- Carries two wheels of a skateboard truck; 100,000 a year.
- Datum: the middle of the board's width.
- It runs through an aluminium arm that ends at ±56 mm, and must neither turn nor slide in it. Within 21 mm of the middle the arm's metal over it thins to 2.4 mm.
- On each end: a washer, two 608 bearings (bore 8 mm, 7 wide) with a 10 mm spacer between, another washer, then a 5/16-24 lock nut 6.35 mm high. Washers are 0.76 mm thick.
- Bearings must slide on by hand.
- The tips must not stand out past the deck's rails, at ±90 mm.
- Worst load: 1,500 N on one wheel, 21.8 mm outside the arm.
- Wet and grit; the nuts are zinc plated.

Bending where the rod leaves the arm sets the material: 1,500 × 21.8 = 33 N·m on 7.94 mm (49 mm³) is about 670 MPa. Hardened and tempered 42CrMo4 stands that, at roughly 900 MPa.

One straight rod, 5/16 inch throughout, carries both wheels. With no shoulders it is made from wire: ends turned to about 7.2 mm, threads rolled there, which raises them to 5/16 inch, hardened, bearing seats ground, then zinc plated to match the nuts. The arm is cast round it. Knurls, left off the drawing, lock it there; they stay clear of the middle, where the aluminium is thin.

Each end's stack finishes at 56 + 25.5 + 6.35 = 87.9 mm. The rod is 180 mm long, so its tips reach the rails' line and leave about one and a half full threads past the nut. The tips are chamfered by 0.5 mm to start the nuts.

CAD program (CadQuery, mm):

```python
"""Axle."""

import cadquery as cq

INCH = 25.4
AXLE_D = 5 / 16 * INCH
THREAD_CHAMFER = 0.5
AXLE_L = 180  # its tips end level with the deck's rails

# Knurled more than 21 mm from the middle, both ways, so that the arm cast round it holds it; drawn plain
# The seats for the 608 bearings are ground to h6, and keep 0.03 to 0.05 of play once plated
axle = (
    cq.Workplane("XY")
    .circle(AXLE_D / 2)
    .extrude(AXLE_L / 2, both=True)
    .faces("<Z or >Z")
    .edges()
    .chamfer(THREAD_CHAMFER)
)

result = axle
```
